The skirt of a serving robot opens at the back for service. Design the right half of that opening's cover; 200 a year.

Datum: turning axis at floor level, x left, y back. The skirt beneath has these half widths / rear depths: 231/229 at z = 188, 205/204 at 400, 164/176 at 640, 144/160 at 730. Its front shell ends at y = 0 and its rear shell begins at z = 640. The hem ring's top is at z = 188. The left cover meets this one at x = 0.

M5 threads wait behind it, square to the surface: at z = 330 and 675, 120° and 135° from the front, and 10 mm from the centre line at z = 225, 380 and 520. Two hooks, bonded inside later, enter 34 mm windows in the front shell at (y, z) = (−92, 242) and (−38, 510), which must stay hidden.

It meets shoes, chairs and spills, and is taken off by hand.

The cover is a large, curved, thin skin needed 200 times a year, so I vacuum-form it in ABS, 3 mm thick, and paint it. It follows the skirt with a 0.4 mm gap.

It wraps from the back round past the skirt's widest point. One cover for both sides would close in on its tool there. As a half, it comes off sideways, and the surface leans slightly near the centre line to help.

The front edge is one sweeping curve. At the hem it starts at y = −142, runs up near y = −65 at mid-height, and swings back to z = 726 behind. That covers both windows with at least 7 mm to spare, and overlaps the rear shell's lower edge.

The bottom stops 0.5 mm above the ring's top and the rear edge 0.5 mm short of the centre line, so the covers don't rub. Five 5.5 mm holes, drilled square to the surface, meet the threads.

CAD program (FreeCAD, mm):

```python
"""Right skirt panel."""

import math
import FreeCAD as App
import Part
from FreeCAD import Vector

WALL = 3
DRAFT = 3
RUN_OUT, PAST = 25, 4  # a formed skin runs on past its open ends and past its parting
SEAM_GAP = 0.5
HEM_Z = 188
WAIST_Z = 820
SKIRT = [(HEM_Z, 231, -229, 229, 2, 2), (250, 224, -222, 222, 2.1, 2), (400, 205, -202, 204, 2.9, 2.1), (520, 187, -182, 190, 3.4, 2.3),
         (640, 164, -154, 176, 3.6, 2.6), (730, 144, -125, 160, 3.7, 2.9), (775, 129, -110, 132, 3.7, 3.4), (WAIST_Z, 111, -100, 98, 3.7, 4.4)]
PANEL_GAP, PANEL_TOP = 0.4, 726
PANEL_EDGE = [(-142, HEM_Z + SEAM_GAP), (-122, 235), (-96, 285), (-73, 340), (-63, 400), (-66, 480), (-68, 540), (-56, 590), (-30, 635), (5, 672), (45, 702),
              (85, 720), (125, PANEL_TOP)]  # y, z
PANEL_SCREW_Z, PANEL_SCREW_ANGLES = (330, 675), (120, 135)
SEAM_SCREW_X, SEAM_SCREW_Z = 10, (225, 380, 520)
BASE_R = 261
BACK = Vector(0, 1, 0)
LEFT = Vector(1, 0, 0)
CLEAR = {3: 3.4, 4: 4.5, 5: 5.5, 6: 6.6, 8: 9}


def sin(degrees):
    return math.sin(math.radians(degrees))


def cos(degrees):
    return math.cos(math.radians(degrees))


def tan(degrees):
    return math.tan(math.radians(degrees))


def heading(angle):
    """The level direction so many degrees from the front toward +x."""
    return Vector(sin(angle), -cos(angle), 0)


def running(steps):
    """The distance covered before each step and after the last."""
    totals = [0]
    for step in steps:
        totals.append(totals[-1] + step)
    return totals


def step_at(totals, s):
    """The index of the step in which the distance s falls."""
    return min(sum(total <= s for total in totals), len(totals) - 1) - 1


def even(rows, count):
    """Rows at even steps, on curves that pass through the given ones and never overshoot them."""
    steps = [math.hypot(b[0] - a[0], max(abs(v - u) for u, v in zip(a[1:4], b[1:4]))) for a, b in zip(rows, rows[1:])]
    rates = [[(v - u) / h for u, v in zip(a, b)] for a, b, h in zip(rows, rows[1:], steps)]
    slopes = [rates[0], *([2 * p * q / (p + q) if p * q > 0 else 0 for p, q in zip(a, b)] for a, b in zip(rates, rates[1:])), rates[-1]]
    ends, out = running(steps), []
    for i in range(count):
        s = i * ends[-1] / (count - 1)
        k = step_at(ends, s)
        t, h = (s - ends[k]) / steps[k], steps[k]
        out.append([(1 + 2 * t) * (1 - t) ** 2 * a + t * (1 - t) ** 2 * h * p + t * t * (3 - 2 * t) * b + t * t * (t - 1) * h * q
                    for a, b, p, q in zip(rows[k], rows[k + 1], slopes[k], slopes[k + 1])])
    return out


def run_out(row, inner):
    """A row that carries the shape straight on past an open end."""
    return [a + (a - b) * RUN_OUT / abs(row[0] - inner[0]) for a, b in zip(row[:4], inner)] + list(row[4:])


def quarter(half, depth, power, count=12):
    """A quarter of a section, from the parting to the centre line; it leans in by the draft."""
    start = -math.copysign(PAST, depth)
    fine = [(cos(k / 4) ** (2 / power), sin(k / 4) ** (2 / power)) for k in range(360)] + [(0, 1)]
    run = running(math.dist(a, b) for a, b in zip(fine, fine[1:]))
    points = []
    for j in range(count + 1):
        s = run[-1] * j / count
        i = step_at(run, s)
        u, v = (a + (b - a) * (s - run[i]) / (run[i + 1] - run[i]) for a, b in zip(fine[i], fine[i + 1]))
        points.append(((half - tan(DRAFT) * abs(depth - start) * v) * u, start + (depth - start) * v))
    return points


def skin(out):
    """The solid side half of the skirt, with its surface moved out along the normal."""
    rows = [run_out(SKIRT[0], SKIRT[1]), *SKIRT, run_out(SKIRT[-1], SKIRT[-2])]
    lines = []
    for z, width, y0, y1, n0, n1 in even(rows, 36):
        front, back = quarter(width, y0, n0), quarter(width, y1, n1)
        line = [(-back[-2][0], y1 + 2.2), (0, y1 + 0.9), *back[-2:0:-1], (width - tan(DRAFT) * 2 * PAST, 0), *front[1:]]  # draft at the seam behind
        lines.append([Vector(x, y, z) for x, y in line])
    sections = []
    for k, line in enumerate(lines):
        above, below = lines[min(k + 1, len(lines) - 1)], lines[max(k - 1, 0)]
        points = []
        for j, p in enumerate(line):
            along = line[min(j + 1, len(line) - 1)] - line[max(j - 1, 0)]
            normal = (above[j] - below[j]).cross(along).normalize()
            points.append(p + normal * out)
        if k in (0, len(lines) - 1):
            level = points[len(points) // 2].z
            points = [Vector(p.x, p.y, level) for p in points]
        curve = Part.BSplineCurve()
        curve.interpolate(Points=points, Parameters=[float(j) for j in range(len(points))])
        sections.append(Part.Wire([curve.toShape(), Part.makeLine(points[-1], points[0])]))
    return Part.makeLoft(sections, True, False, False, 8)


def on_skin(solid, start, way):
    """Where a ray from inside leaves a skin, and the outward normal there."""
    face = max(solid.Faces, key=lambda f: f.Area)
    ray = Part.makeLine(start, start + way * BASE_R)
    point = max((v.Point for v in solid.common(ray).Vertexes), key=lambda p: (p - start).dot(way))
    normal = face.normalAt(*face.Surface.parameter(point))
    return point, normal * math.copysign(1, normal.dot(way))


def bore(point, way, diameter, depth=20):
    """A drill's room through a wall at that point."""
    return Part.makeCylinder(diameter / 2, depth, point - way * (depth / 2), way)


def panel_edge():
    curve = Part.BSplineCurve()
    curve.interpolate(Points=[Vector(SEAM_GAP, y, z) for y, z in PANEL_EDGE],
                      InitialTangent=Vector(0, 0.4, 1).normalize(), FinalTangent=Vector(0, 1, 0))
    return curve.toShape()


def make_left_skirt_panel():
    """Half of the blue back of the skirt, which comes off for boards, fuses and batteries."""
    corners = [PANEL_EDGE[-1], (BASE_R, PANEL_TOP), (BASE_R, HEM_Z + SEAM_GAP), PANEL_EDGE[0]]
    border = Part.makePolygon([Vector(SEAM_GAP, y, z) for y, z in corners])
    profile = Part.Face(Part.Wire([panel_edge()] + border.Edges))
    shell = profile.extrude(LEFT * BASE_R)
    inside = skin(PANEL_GAP)
    shell = shell.common(skin(PANEL_GAP + WALL)).cut(inside)
    seats = [on_skin(inside, Vector(0, 0, z), heading(angle)) for z, angle in zip(PANEL_SCREW_Z, PANEL_SCREW_ANGLES)]
    seats += [on_skin(inside, Vector(SEAM_SCREW_X, 0, z), BACK) for z in SEAM_SCREW_Z]
    return shell.cut([bore(point, way, CLEAR[5]) for point, way in seats])


result = make_left_skirt_panel().mirror(Vector(0, 0, 0), Vector(1, 0, 0))
Part.show(result)
```
